This piece carries a large joint's output from the gear to the next link. Datum: the next link's face is z 0, +z toward the gear; angles start at the alignment screw.

Next link: bore Ø92, 8.5 deep; seat at z −2 out to Ø113.6; ten M4 screws on Ø102, first at 18°. They are already started, with 8 mm washers, and only an open spanner reaches them, from the side, below z 5.6. The alignment screw lies radially at z −5: its 4 mm shoulder runs from radius 57.3 to 41.3, then M3. Grease must reach the gear through its hole.

Gear: ring Ø85, face at z 2.35, twelve M4 threads on Ø77, first at 15°. Shaft bearing: Ø37, z −4.65 to 2.35, sliding, with a 0.7 mm spring washer behind. A Ø15 tube sits on the axis. A PTFE seal runs at z 1.8, radius 56.6 to 57.8.

Torque: 277 N m, of which screw friction holds 210. Yearly: 9,000.

The started screws decide the shape. Their washers must pass through and then be caught, so each place has an 8.8 mm hole running into a 4.5 mm slot; a 10° twist seats all ten. Under the washers the flange is 3 mm thick. The washers lie 0.8 mm below the rim, which leaves the spanner the whole gap.

It is turned from C45 and nickelled. Steel is three times as stiff as aluminium in that 3 mm section and gives the seal a hard running face. The slots are milled.

Friction leaves 67 N m to the alignment screw: 67 / 0.046 = 1.46 kN on 4 × 4.65 mm of reamed seat, or 78 MPa. Its hole is drilled on to radius 30, where a 2 mm way leads up into the gear.

A 1.15 mm deep register centres the gear ring. The twelve screw heads sink 4.35 mm into the back, clear of the next link. The bearing's bore is Ø37.01, so that the bearing can slide under its spring washer.

CAD program (FreeCAD, mm):

```python
"""Large output flange. The next link's face, z 0 in the brief, lies at z = -68.35 here; +z is toward the gear in both."""

import math
import FreeCAD as App
import Part
from FreeCAD import Vector

EDGE = 0.3  # lead-in on turned corners
PLAY, GEAR_PLAY = 0.05, 0.01  # a side, at the couplings' pilots and at the turned H7 seats that centre the gear and its rear bearing
BOND = 0.03  # a side, at bonded seats
PRELOAD_H = 0.7  # the wave washer behind the front bearing, pressed
BLEND_SINK = 0.15  # the port is this much slimmer than the barrel
RIM_H, RIM_GAP, RIM_LIP = 1.8, 0.05, 1.2  # the output flange's bright rim, and the neighbour's lip under it
LOCK_D = 4
LOCK_STUD = 5
LOCK_SINK = 0.7
LOCK_CLEAR = 0.3
GREASE_WAY, WASHER_TRACK = 2, 10
TAP_DRILL = {2: 1.6, 3: 2.5, 4: 3.3, 5: 4.2, 6: 5}
CLEAR = {2: 2.4, 3: 3.4, 4: 4.5, 5: 5.5, 6: 6.6}


class Large:
    """Base, shoulder and elbow."""
    r = 58
    out = 68.35  # coupling face from the origin
    screw, screws, screw_r, washer_d = 4, 10, 51, 8  # coupling
    sink, washer_z, twist, pilot_r, pilot_h = 2, 1, 10, 46, 8  # the flange's seat under the coupling face and the washers' over it
    lock_back, lock_l = 5, 16  # the alignment screw bears about 320 N m, on top of the 210 that the ten screws hold by friction
    spline_r, flex_r = 42.5, 31.5  # size 25 hat-type unit
    flange_screw_z, spline_z = -72, -66
    spline_screws, spline_screw_r = 12, 38.5
    bearing_d, bearing_w = 37, 7
    tube_d = 15


def polar(r, degrees, across=0):
    """The point at radius r and that angle, moved sideways by across."""
    c, s = math.cos(math.radians(degrees)), math.sin(math.radians(degrees))
    return r * c - across * s, r * s + across * c


def angles(count):
    """An even pattern that straddles the x axis."""
    return [(k + 0.5) * 360 / count for k in range(count)]


def circle_of(r, count):
    return [polar(r, a) for a in angles(count)]


def broken(points, size=EDGE):
    """A turned profile (r, z) with a lead-in on each square outer corner."""
    corners = [Vector(r, z, 0) for r, z in points]
    sense = sum(a.cross(b).z for a, b in zip(corners, corners[1:] + corners[:1]))
    result = []
    for a, b, c in zip(corners[-1:] + corners[:-1], corners, corners[1:] + corners[:1]):
        shortest = min((b - a).Length, (c - b).Length)
        come, go = (b - a).normalize(), (c - b).normalize()
        square = come.cross(go).z * math.copysign(1, sense) > 0.95
        if square and b.x > 0 and shortest > 2.5 * size:
            result += [b - come * size, b + go * size]
        else:
            result.append(b)
    return [(p.x, p.y) for p in result]


def section(points):
    """The face to revolve about z."""
    corners = [Vector(r, 0, z) for r, z in points]
    return Part.Face(Part.makePolygon(corners + corners[:1]))


def ring(inner, outer, low, high):
    return [(inner, low), (outer, low), (outer, high), (inner, high)]


def drilled(d, depth):
    """Profile of a blind hole from z = 0 down, with the drill's point."""
    return [(0, 0), (d / 2, 0), (d / 2, -depth), (0, -depth - 0.3 * d)]


def turned(profile):
    return section(profile).revolve(Vector(0, 0, 0), Vector(0, 0, 1), 360)


def lock_seat(j):
    """The spot face of the alignment screw."""
    return App.Placement(Vector(j.r - LOCK_SINK, 0, -j.out - j.lock_back), App.Rotation(Vector(0, 1, 0), 90))


def spigot(j, rim):
    """The flanged half's profile, from the pilot's end over its seat to the top of the rim."""
    pilot, seat, r = j.pilot_r - PLAY, j.r - RIM_LIP - 2 * PLAY, j.r - BLEND_SINK
    return [(pilot, -j.pilot_h), (pilot, -j.sink), (seat, -j.sink), (seat, RIM_GAP), (r, RIM_GAP), (r, rim)]


def lock_hole(j, inner_r):
    """What the alignment screw takes from the pilot: a reamed seat for its shoulder, its thread, and the drill's way in to that radius."""
    shoulder = j.lock_l + LOCK_CLEAR
    relief = shoulder + 0.6
    thread = j.lock_l + LOCK_STUD + 1
    drill = drilled(TAP_DRILL[3], j.r - LOCK_SINK - inner_r)
    hole = turned([(0, 0), (LOCK_D / 2, 0), (LOCK_D / 2, -shoulder),
                   (LOCK_D / 2 - 0.1, -shoulder), (LOCK_D / 2 - 0.1, -relief),
                   (1.5, -relief), (1.5, -thread), (TAP_DRILL[3] / 2, -thread), *drill[2:]])
    return hole.transformed(lock_seat(j).toMatrix())


def keyhole_d(j):
    return j.washer_d + 0.8


def keyholes(j):
    """The coupling's tracks: a screw's head passes the round end, and a twist brings its whole washer over the slot."""
    z, height = -j.out - j.sink, j.sink + j.washer_z
    w = CLEAR[j.screw] / 2

    def arc(*points):
        return Part.Arc(*[Vector(x, y, z) for x, y in points]).toShape()

    tracks = []
    for a in angles(j.screws):
        middle, end = a + j.twist / 2, a + j.twist
        inner, outer = j.screw_r - w, j.screw_r + w
        slot = Part.Wire([
            arc(polar(inner, a), polar(j.screw_r, a, -w), polar(outer, a)),
            arc(polar(outer, a), polar(outer, middle), polar(outer, end)),
            arc(polar(outer, end), polar(j.screw_r, end, w), polar(inner, end)),
            arc(polar(inner, end), polar(inner, middle), polar(inner, a)),
        ])
        tracks.append(Part.Face(slot).extrude(Vector(0, 0, height)))
        x, y = polar(j.screw_r, end)
        tracks.append(Part.makeCylinder(keyhole_d(j) / 2, height, Vector(x, y, z)))
    return tracks


def front_bearing_z(j):
    return j.spline_z - j.bearing_w


def grease_r(j):
    """Where the alignment screw's hole opens into the gear."""
    return j.flex_r - 1.5


def output_flange_profile(j):
    back, floor, rim = -j.out - j.pilot_h, front_bearing_z(j) - PRELOAD_H, RIM_H - j.out
    pilot, bore, tube = j.spline_z + 1.15, j.bearing_d / 2 + 0.005, j.tube_d / 2 + BOND
    return broken([(tube, back), *[(r, z - j.out) for r, z in spigot(j, RIM_H)], (j.pilot_r - 0.5, rim), (j.pilot_r - 0.5, pilot),
                   (j.spline_r + GEAR_PLAY, pilot), (j.spline_r + GEAR_PLAY, j.spline_z), (bore, j.spline_z), (bore, floor), (tube, floor)])


j = Large

flange = turned(output_flange_profile(j))

# the washers lie sunk, so that the spanner has the whole gap
flange = flange.cut(turned(ring(j.screw_r - WASHER_TRACK / 2, j.screw_r + WASHER_TRACK / 2, j.washer_z - j.out, RIM_H - j.out)))
flange = flange.cut(keyholes(j))
flange = flange.cut(lock_hole(j, grease_r(j)))

grease_way = turned(drilled(GREASE_WAY, j.spline_z + j.out + j.lock_back))
flange = flange.cut(grease_way.translated(Vector(grease_r(j), 0, j.spline_z)))

screw_holes = []
for x, y in circle_of(j.spline_screw_r, j.spline_screws):
    base = Vector(x, y, j.flange_screw_z - j.pilot_h)
    screw_holes.append(Part.makeCylinder(CLEAR[j.screw] / 2, 2 * j.pilot_h, base))
    screw_holes.append(Part.makeCylinder(j.washer_d / 2, j.pilot_h, base))
flange = flange.cut(screw_holes)

result = flange.removeSplitter()
Part.show(result)
```
